A switch spindle turns 90° each way from 0. This part on its end reports the position, bars a padlock tab except at 0, and takes the hand key's torque. Datum: the circuit board's face, z = 0, on the spindle's axis.
- Spindle: 8 across, with flats 6 apart from z = 9.2 up; with the spindle at 0 they face 0° and 180°.
- Three snap switches at radius 14, at 0° and ±90°; pins reach z = 8.7, trip after 0.8 and bottom after 2.1.
- Tab tooth at 180°: 5.8 wide, 4 thick, reaching in to radius 13; outside radius 19 the tab is 16 wide. It rests below z = 7.5 and pulls out by 12.
- Key hub: two 66° claws, centred at ±90°, radius 4.2 to 6.5, from z = 16.4 to 19.9, where the hub closes; free by 24° each way.
- A sprung 2.5 pin at 0°, radius 5.3, needs a seat down to z = 10.7.
- Key torque 4.2 N m.
- Room: 41 across up to z = 19, then 37 across up to z = 20.5.
- 3,000 a year.

Cam, groove, claws and pin seat all face along the axis, so one die without slides can form them. Zinc casts them accurately.

- **Body:** a cup 36 across and 10.6 high with 1.5 walls, resting on the step where the spindle's flats begin.
- **Sensing:** a cam on the back, 2 high with sloping flanks, presses each switch by 1.5, between its trip and its end. Its inner and outer ends have 1° of draft, which takes 0.03 off each at the crest; square ends would drag along the die over their whole height of 2.
- **Padlock:** a groove 6.8 wide runs in to radius 12.4. Only at 0 does it face the tooth; elsewhere the drum's back blocks the tab after 1.7. A forced key puts 4.2 / 0.0155 = 270 N on the groove's side.
- **Hand drive:** two claws of 66° leave the hub's claws 24° free each way. They share about 400 N each on 8 mm², or 50 MPa.

The pin's hole leaves only about 0.7 of metal towards the spindle's flats, which carry the torque; this is to be tested.

The model, in build123d:

```python
"""Position drum. Its groove lets the padlock tab out at 0 only; the cam on its back presses the position sensors; the pointer, which is the key hub, drives it by two claws.
The origin lies in the middle of its back, 9.2 above the circuit board's face"""

import math
from build123d import *

RIB = 1.6
ROOT_R = 0.5
DRAFT = 0.5
SKIN_DRAFT = 1
CORE_DRAFT = 2
FLOOR = 8
FRAME_T = 2
FRAME_GAP = 34
FRAME_IN = FLOOR + FRAME_T
FRAME_FRONT = FRAME_IN + FRAME_GAP
FRONT_JOURNAL = 8
SPINDLE_FLATS = 6
STANDOFF_L = 8
BOARD_T, POWER_BOARD_LEVEL = 1.6, FRAME_FRONT + STANDOFF_L
POWER_BOARD_TOP = POWER_BOARD_LEVEL + BOARD_T
DRUM_GROOVE_R, DRUM_CAM_FOOT, DRUM_CAM_CREST, DRUM_CAM_W, DRUM_WALL = 12.4, 11, 3, 3.6, 1.5
DRUM_D, DRUM_LEVEL, DRUM_H, DRUM_NOTCH, SENSOR_R, SENSOR_PRESS = 36, 62.8, 10.6, 6.2, 14, 1.5  # the sensors trip at 0.8 and bottom at 2.1
POINTER_FOOT = 70
KEY_PLAY = 24
CLAW_HUB_D = 16.5
CLAW_TOP = DRUM_LEVEL + DRUM_H + 0.1
CLAW_HALF = (90 - KEY_PLAY) / 2
CENTRING_X, CENTRING_PIN, CENTRING_PIN_L, CENTRING_VEE = 5.3, 2.5, 5, (3, 2.1)  # last, half width and depth of the vee in the key hub, into which the pin springs
CENTRING_TIP = CLAW_TOP + CENTRING_VEE[1] - CENTRING_PIN / 2 * (math.hypot(*CENTRING_VEE) / CENTRING_VEE[0] - 1)
CENTRING_SPRING = {"wire": 0.3, "outer": 2.4, "active_coils": 8, "free_length": 8, "fitted_length": 6}  # 2.2 N
CENTRING_FLOOR = CENTRING_TIP - CENTRING_PIN_L - CENTRING_SPRING["fitted_length"]
SENSOR = {"length": 12.8, "height": 6.5, "thick": 5.8, "below": 1.5, "holes": 6.5, "hole": 2, "px": -1.5, "pd": 1.6, "free": 7.2, "travel": 2.1}


def rect(x0, x1, y0, y1, r=0):
    """A rectangle between its edges."""
    return rects(abs(x1 - x0), abs(y1 - y0), [((x0 + x1) / 2, (y0 + y1) / 2)], r)


def rects(w, h, centres=((0, 0),), r=0):
    with BuildSketch() as sketch:
        with Locations(*centres):
            RectangleRounded(w, h, r) if r else Rectangle(w, h)
    return sketch.sketch


def discs(d, centres=((0, 0),)):
    with BuildSketch() as sketch:
        with Locations(*centres):
            Circle(d / 2)
    return sketch.sketch


def outline(corners):
    """A polygon; a corner (x, y, r) is rounded."""
    points = [c[:2] for c in corners]
    if sum(a[0] * b[1] - a[1] * b[0] for a, b in zip(points, points[1:] + points[:1])) < 0:
        points.reverse()
    with BuildSketch() as sketch:
        Polygon(*points, align=None)
        for x, y, r in (c for c in corners if len(c) == 3):
            fillet(sketch.vertices().sort_by_distance((x, y, 0))[0], r)
    return sketch.sketch


def polar(radius, degrees, *rounding):
    """A corner for outline."""
    return (radius * math.cos(math.radians(degrees)), radius * math.sin(math.radians(degrees)), *rounding)


def sectors(half_angle, inner, outer):
    """Two ring sectors, about +X and -X."""
    with BuildSketch() as sketch:
        for middle in (0, 180):
            add(outline([polar(inner / 2, middle - half_angle), *[polar(2 * outer, middle + k * half_angle) for k in (-1, 0, 1)], polar(inner / 2, middle + half_angle)]))
        Circle(outer, mode=Mode.INTERSECT)
        Circle(inner, mode=Mode.SUBTRACT)
    return sketch.sketch


def turns(part):
    """Each edge with the sine of the angle by which the surface turns there; it is negative in a hollow."""
    normals = {}
    for face in part.faces():
        for edge in face.edges():
            normals.setdefault(edge, []).append(face.normal_at(edge @ 0.5))
    return [(edge, sides[0].cross(sides[-1]).dot(edge % 0.5)) for edge, sides in normals.items()]


def flatted(d, across_flats, centres=((0, 0),)):
    """A circle with two flats."""
    with BuildSketch() as sketch:
        with Locations(*centres):
            Circle(d / 2)
        add(rects(across_flats, d + 1, centres), mode=Mode.INTERSECT)
    return sketch.sketch


def pad(sketch, start, end, draft=0, plane=Plane.XY, mode=Mode.ADD, r=0):
    """Extrudes a sketch from one height over the plane to another; with draft it narrows on the way, and r rounds its end."""
    prism = extrude(sketch, amount=abs(end - start), dir=(0, 0, 1), taper=draft, mode=Mode.PRIVATE)
    if r:
        prism = Part([solid.fillet(r, solid.edges().group_by(Axis.Z, tol_digits=3)[-1]) for solid in prism.solids()])
    if end < start:
        prism = prism.mirror(Plane.XY)
    add(prism.moved(plane.offset(start).location), mode=mode)


def pocket(sketch, start, end, draft=0, plane=Plane.XY, r=0):
    pad(sketch, start, end, draft, plane, Mode.SUBTRACT, r)


def inside_corners(part, level=None):
    """The sharp hollow edges of a part, or those at one level: the roots of ribs, walls and bosses."""
    corners = ShapeList(edge for edge, turn in turns(part) if turn < -0.5)
    return corners.filter_by(lambda edge: level is None or all(abs((edge @ t).Z - level) < 0.001 for t in (0, 0.3, 1)))


def drum_groove(grow=0):
    half = DRUM_NOTCH / 2 + 0.3 + grow
    return rect(-DRUM_D, grow - DRUM_GROOVE_R, -half, half, ROOT_R + grow)


cam = DRUM_LEVEL - POWER_BOARD_TOP - SENSOR["below"] - SENSOR["free"] + SENSOR_PRESS
hub = POINTER_FOOT - DRUM_LEVEL - 0.05
with BuildPart() as room:
    pad(discs(DRUM_D - 2 * DRUM_WALL), DRUM_H, DRUM_WALL, CORE_DRAFT)
    pocket(drum_groove(DRUM_WALL + 0.3), DRUM_WALL, DRUM_H, CORE_DRAFT)
    pocket(rects(DRUM_D, RIB), DRUM_WALL, hub - 1, CORE_DRAFT)
    pocket(discs(CLAW_HUB_D + 0.6), DRUM_WALL, hub, CORE_DRAFT)
with BuildPart() as sensor_cam:  # its inner and outer ends have draft too
    pad(outline([(-DRUM_CAM_FOOT / 2, 0), (-DRUM_CAM_CREST / 2, -cam), (DRUM_CAM_CREST / 2, -cam), (DRUM_CAM_FOOT / 2, 0)]), 0, DRUM_D, plane=Plane.YZ)
    pad(rect(SENSOR_R - DRUM_CAM_W / 2, SENSOR_R + DRUM_CAM_W / 2, -DRUM_CAM_FOOT, DRUM_CAM_FOOT), 0, -cam, SKIN_DRAFT, mode=Mode.INTERSECT)
with BuildPart() as drum:
    pad(discs(DRUM_D), DRUM_H, 0, SKIN_DRAFT)
    add(sensor_cam.part)
    add(room.part, mode=Mode.SUBTRACT)
    fillet(inside_corners(drum.part).filter_by_position(Axis.Z, DRUM_WALL / 2, DRUM_H), ROOT_R)
    pocket(drum_groove(), 0, DRUM_H, SKIN_DRAFT)
    pad(sectors(CLAW_HALF, SPINDLE_FLATS / 2 - 0.5, CLAW_HUB_D / 2), hub, DRUM_H, SKIN_DRAFT)
    pocket(flatted(FRONT_JOURNAL + 0.4, SPINDLE_FLATS + 0.4), DRUM_H, 0, SKIN_DRAFT)
    pocket(discs(CENTRING_PIN + 0.2, [(CENTRING_X, 0)]), DRUM_H, CENTRING_FLOOR - DRUM_LEVEL, DRAFT)

result = drum.part
```
